- A spring balancer on a robot's shoulder swings about 20° each way on two pivots. Design the pivot; 600 are needed a year.
- Distances run outward along the pivot axis from the balancer's centreline.
- Bracket cheek: bore Ø84 from 174 to 210 mm, flat outer face at 210, six M8 threads on a 108 mm circle.
- Balancer case: boss face at 169. Behind it is a blind Ø72 seat with its floor at 145.5.
- Needle bearing 50 × 72 × 23 mm, sealed on its outer side, from 146 to 169, its inner ring on the pivot.
- Bronze thrust washer 60 × 82 × 2 mm against the boss, with 0.3 mm play.
- The balancer is already between the cheeks when pivot, washer and bearing go in from outside as one unit.
- Load: 12 kN radial.
- The bearing must be greased from outside through an M10 port.
- Workshop air with dust and splashes.

The unit has to pass through the cheek, whose 84 mm bore just clears the 82 mm washer. So the pivot steps up outward: a Ø50 journal with 0.02 mm interference for the inner ring, a Ø59.8 collar that centres the washer, then a Ø83.96 spigot that fills the bore. The spigot's shoulder at 171.3 mm leaves the 0.3 mm play.

A Ø132 flange, 12 mm thick, lies on the cheek with six 9 mm holes. The spigot carries the load, not the screws. At the journal's root 12 kN acts on 11.5 mm, which gives 138,000 / 12,270 = 11 MPa; the bearing sets the diameter.

It is turned from quenched and tempered 42CrMo4, with the journal ground. An M10 port in the outer end meets an 8.5 mm hole from the inner end. The journal stops 1.5 mm short of the seat's floor, so grease can spread to the needles. The bearing's own seal keeps dust and splashes out, and a set screw closes the port.

CAD program (FreeCAD, mm):

```python
"""Trunnion."""

import math
import FreeCAD as App
import Part
from FreeCAD import Vector

PITCH = {10: 1.5}
CLEARANCE = {8: 9}
PILOT_PLAY = 0.04
PRESS = 0.02


def polar(r, angle, z=0):
    return Vector(r * math.cos(math.radians(angle)), r * math.sin(math.radians(angle)), z)


def turned_solid(section):
    """A solid about z from corners (diameter, z)."""
    points = [Vector(d / 2, 0, z) for d, z in section]
    face = Part.Face(Part.makePolygon(points + points[:1]))
    return face.revolve(Vector(0, 0, 0), Vector(0, 0, 1), 360)


BEARINGS = {"NA 4910": (50, 72, 23)}  # bore, outside, width
LUG_OUTER = 210
LUG_BORE = 84
TRUNNION_CAP, TRUNNION_PCD = 12, 108
PIN_D = 50
CASE_BOSS = 169
TRUNNION_BEARING, THRUST_WASHER, THRUST_PLAY = CASE_BOSS - BEARINGS["NA 4910"][2], (60, 82, 2), 0.3
TRUNNION_END = LUG_OUTER + TRUNNION_CAP + 7
TRUNNION_COLLAR, TRUNNION_SHOULDER = THRUST_WASHER[0] - 0.2, CASE_BOSS + THRUST_WASHER[2] + THRUST_PLAY

pin_d = PIN_D + PRESS
pilot_d = LUG_BORE - PILOT_PLAY
start = TRUNNION_BEARING + 1
cap_top = LUG_OUTER + TRUNNION_CAP
c = 1  # chamfer of the outer edges

TRUNNION = [(0, start),
            (pin_d - 2 * c, start), (pin_d, start + c),
            (pin_d, CASE_BOSS),
            (TRUNNION_COLLAR - 2 * c, CASE_BOSS), (TRUNNION_COLLAR, CASE_BOSS + c),
            (TRUNNION_COLLAR, TRUNNION_SHOULDER),
            (pilot_d - 2 * c, TRUNNION_SHOULDER), (pilot_d, TRUNNION_SHOULDER + c),
            (pilot_d, LUG_OUTER),
            (132 - 2 * c, LUG_OUTER), (132, LUG_OUTER + c),
            (132, cap_top - c), (132 - 2 * c, cap_top),
            (76, cap_top),
            (76, TRUNNION_END - c), (76 - 2 * c, TRUNNION_END),
            (0, TRUNNION_END)]

# screws, and the way of the grease
TRUNNION_HOLES = [Part.makeCylinder(CLEARANCE[8] / 2, TRUNNION_CAP + 2, polar(TRUNNION_PCD / 2, 60 * k, LUG_OUTER - 1))
                  for k in range(6)]
thread = Part.makeCylinder(10 / 2, 14 + 1, Vector(0, 0, TRUNNION_END - 14))
passage = Part.makeCylinder((10 - PITCH[10]) / 2, TRUNNION_END - start + 2, Vector(0, 0, start - 1))

result = turned_solid(TRUNNION)
for hole in TRUNNION_HOLES + [passage, thread]:
    result = result.cut(hole)
result = result.removeSplitter()
Part.show(result)
```
